Behind an oven's service bay we need a rear panel that carries all connections and stays on during service. Take x from the cabinet's left side seen from the front, z from its underside.

It lies on a frame rim 17 mm wide, inside a shell at x 1 and z 499. A removable cover begins at x 152.5; an angle post is welded behind that joint.

Centred on x 71:
- mains inlet C14 at z 194, two M3 screws 40 mm apart, in clinch nuts pressed into the sheet
- breaker, M12 neck, at z 242
- cut-out at z 288: 7 mm reset button, two M4 screws 28 mm apart

At z 40: nitrogen port, M16, x 31; pump port, M22, x 111. A 2 mm plate backs both. An evacuated 25 mm hose pulls with 0.101 × 491 = 50 N.

The panel must be earthed: an M4 stud for its earth wire is welded on inside, at x 115, z 222.

Room air must enter low down, between z 75 and 170, to cool a relay shedding 6.1 A × 1.2 V = 7 W. Fingers must stay out. 1,000 a year.

Many holes and an air inlet in one flat sheet suit a turret press, which punches the holes and forms the louvres in one clamping. The sheet is 1 mm steel DC01, powder coated after its post, backing plate and earth stud are welded on. The stud's thread is masked, since the coat keeps the panel's screws from earthing it reliably.

At 150 × 496.5 mm it stops 1 mm short of the cover, so the cover comes off with every pipe and wire left in place. Six screws hold it to the rim, in 4.5 mm holes that let it be set straight. The backing plate takes the hose's 50 N, and the post stiffens the free edge, so the sheet needs no folds.

The round holes are 0.3 mm over the port and breaker threads. The inlet has its standard 27.5 × 20 mm cut-out, and the reset button an 8 mm hole.

Five louvres, 80 mm long, open downward so that drips run past them. Each gap is 4 mm high, too low for a finger; together they pass about 5 × 4 × 74 = 1,480 mm² of air.

The model, in FreeCAD:

```python
"""Port panel.

The constants' heights count from the bench, 68 mm below the cabinet's underside.
The model's origin is the middle of the sheet's outer face; y points up, z into the cabinet.
"""

import FreeCAD as App
import Part
from FreeCAD import Vector

CLEARANCE = {2.2: 2.4, 3: 3.4, 4: 4.5, 5: 5.5, 6: 6.6, 10: 11}  # ISO 273
WIDE_CLEARANCE = {3: 4, 3.5: 4.5, 4: 5, 5: 6, 6: 7}  # where a piece is set true before its screws are tightened
CLINCH = {3: (6.3, 4.2, 1.5), 4: (7.9, 5.4, 2), 6: (11, 8.7, 4)}  # body, hole in the sheet, height
WIDTH = 710
HEIGHT = 500
BASE_Z = 68  # underside, on the castors
MID_Z = BASE_Z + HEIGHT / 2
SKIN_T = 1
BASE_T = 1.5
FRAME_W, FRAME_H = WIDTH - 2 * SKIN_T, HEIGHT - SKIN_T - BASE_T
FRAME_Z = BASE_Z + BASE_T + FRAME_H / 2
GROMMET_ZS = (420, MID_Z, 165, 356)
REAR_SCREW = (3.5, 9.5)
REAR_SCREW_EDGE = 10.5
REAR_SCREW_END = 24
REAR_SCREW_PITCH = 180
HOLE_PLAY = 0.15
REAR_W = FRAME_W - 1
REAR_H = FRAME_H - 1
REAR_CORNER = 3
PORT_PANEL_W = 150
PORT_PANEL_X = (WIDTH - REAR_W + PORT_PANEL_W) / 2
LOUVRE_L, LOUVRE_W, LOUVRE_H, LOUVRE_PITCH, LOUVRE_COUNT, LOUVRE_Z = 80, 12, 5, 20, 5, 190  # air for the service bay
COLUMN_W = 142
COLUMN_X = COLUMN_W / 2
VALVE_PITCH = 80
NOSE_D = 16
PORT_Z = 108
PUMP_PORT_THREAD = 22
GAS_PORT_THREAD = NOSE_D
INLET_Z = 262
INLET_CUT = (27.5, 20)
INLET_SCREWS = 40
BREAKER_Z = 310
BREAKER_THREAD = 12
CUT_OUT_Z = GROMMET_ZS[3]
CUT_OUT_SCREW = (4, 8)
CUT_OUT_SCREWS = 28
RESET_HOLE = 8


def row(middle, pitch, count=2):
    return [middle + pitch * (k - (count - 1) / 2) for k in range(count)]


REAR_SCREW_XS, REAR_SCREW_ZS, EDGE_SCREW_ZS = row(WIDTH / 2, REAR_W - 2 * REAR_SCREW_EDGE), row(FRAME_Z, REAR_H - 2 * REAR_SCREW_EDGE), row(FRAME_Z, REAR_SCREW_PITCH)
PORT_PANEL_SCREWS = [(x, z) for z in REAR_SCREW_ZS for x in row(PORT_PANEL_X, PORT_PANEL_W - 2 * REAR_SCREW_END)] + [(REAR_SCREW_XS[0], z) for z in EDGE_SCREW_ZS]


def port_holes():
    return [
        Part.makeCylinder(d / 2 + HOLE_PLAY, SKIN_T, Vector(x, 0, 0))
        for x, d in zip(row(0, VALVE_PITCH), (GAS_PORT_THREAD, PUMP_PORT_THREAD))
    ]


def rear_sheet(middle_x, width, t, screws):
    """About its middle, as seen from inside."""
    x, y, c = width / 2, REAR_H / 2, REAR_CORNER
    corners = [(c - x, -y), (x - c, -y), (x, c - y), (x, y - c), (x - c, y), (c - x, y), (-x, y - c), (-x, c - y)]
    points = [Vector(px, py, 0) for px, py in corners]
    blank = Part.Face(Part.makePolygon(points + points[:1]))
    holes = [
        Part.makeCylinder(WIDE_CLEARANCE[REAR_SCREW[0]] / 2, t, Vector(sx - middle_x, sz - FRAME_Z, 0))
        for sx, sz in screws
    ]
    return blank.extrude(Vector(0, 0, t)).cut(holes)


def pierced_port_panel():
    panel = rear_sheet(PORT_PANEL_X, PORT_PANEL_W, SKIN_T, PORT_PANEL_SCREWS)
    holes = [hole.translated(Vector(COLUMN_X, PORT_Z, 0)) for hole in port_holes()]
    holes.append(Part.makeCylinder(BREAKER_THREAD / 2 + HOLE_PLAY, SKIN_T, Vector(COLUMN_X, BREAKER_Z, 0)))
    holes.append(Part.makeCylinder(RESET_HOLE / 2, SKIN_T, Vector(COLUMN_X, CUT_OUT_Z, 0)))
    for x in row(COLUMN_X, CUT_OUT_SCREWS):
        holes.append(Part.makeCylinder(CLEARANCE[CUT_OUT_SCREW[0]] / 2, SKIN_T, Vector(x, CUT_OUT_Z, 0)))
    w, h = INLET_CUT
    inlet = Part.makeBox(w, h, SKIN_T, Vector(COLUMN_X - w / 2, INLET_Z - h / 2, 0))
    upright = [e for e in inlet.Edges if e.BoundBox.ZLength > SKIN_T / 2]
    holes.append(inlet.makeFillet(2, upright))
    for x in row(COLUMN_X, INLET_SCREWS):
        holes.append(Part.makeCylinder(CLINCH[3][1] / 2, SKIN_T, Vector(x, INLET_Z, 0)))
    return panel.cut([hole.translated(Vector(-PORT_PANEL_X, -FRAME_Z, 0)) for hole in holes])


# open downward
side = [
    Vector(-LOUVRE_L / 2, LOUVRE_W / 2, 0),
    Vector(-LOUVRE_L / 2, -LOUVRE_W / 2, 0),
    Vector(-LOUVRE_L / 2, -LOUVRE_W / 2, -LOUVRE_H),
]
front = [
    Vector(-LOUVRE_L / 2, -LOUVRE_W / 2, 0),
    Vector(LOUVRE_L / 2, -LOUVRE_W / 2, 0),
    Vector(LOUVRE_L / 2 - LOUVRE_H, -LOUVRE_W / 2, -LOUVRE_H),
    Vector(LOUVRE_H - LOUVRE_L / 2, -LOUVRE_W / 2, -LOUVRE_H),
]
louvre = Part.Face(Part.makePolygon(side + side[:1])).extrude(Vector(LOUVRE_L, 0, 0))
louvre = louvre.common(Part.Face(Part.makePolygon(front + front[:1])).extrude(Vector(0, LOUVRE_W, 0)))

places = [Vector(COLUMN_X - PORT_PANEL_X, y, 0) for y in row(LOUVRE_Z - FRAME_Z, LOUVRE_PITCH, LOUVRE_COUNT)]
panel = pierced_port_panel()
panel = panel.fuse([louvre.translated(p) for p in places]).removeSplitter()
panel = panel.cut([louvre.translated(p + Vector(0, 0, SKIN_T)) for p in places]).removeSplitter()

result = panel
Part.show(result)
```
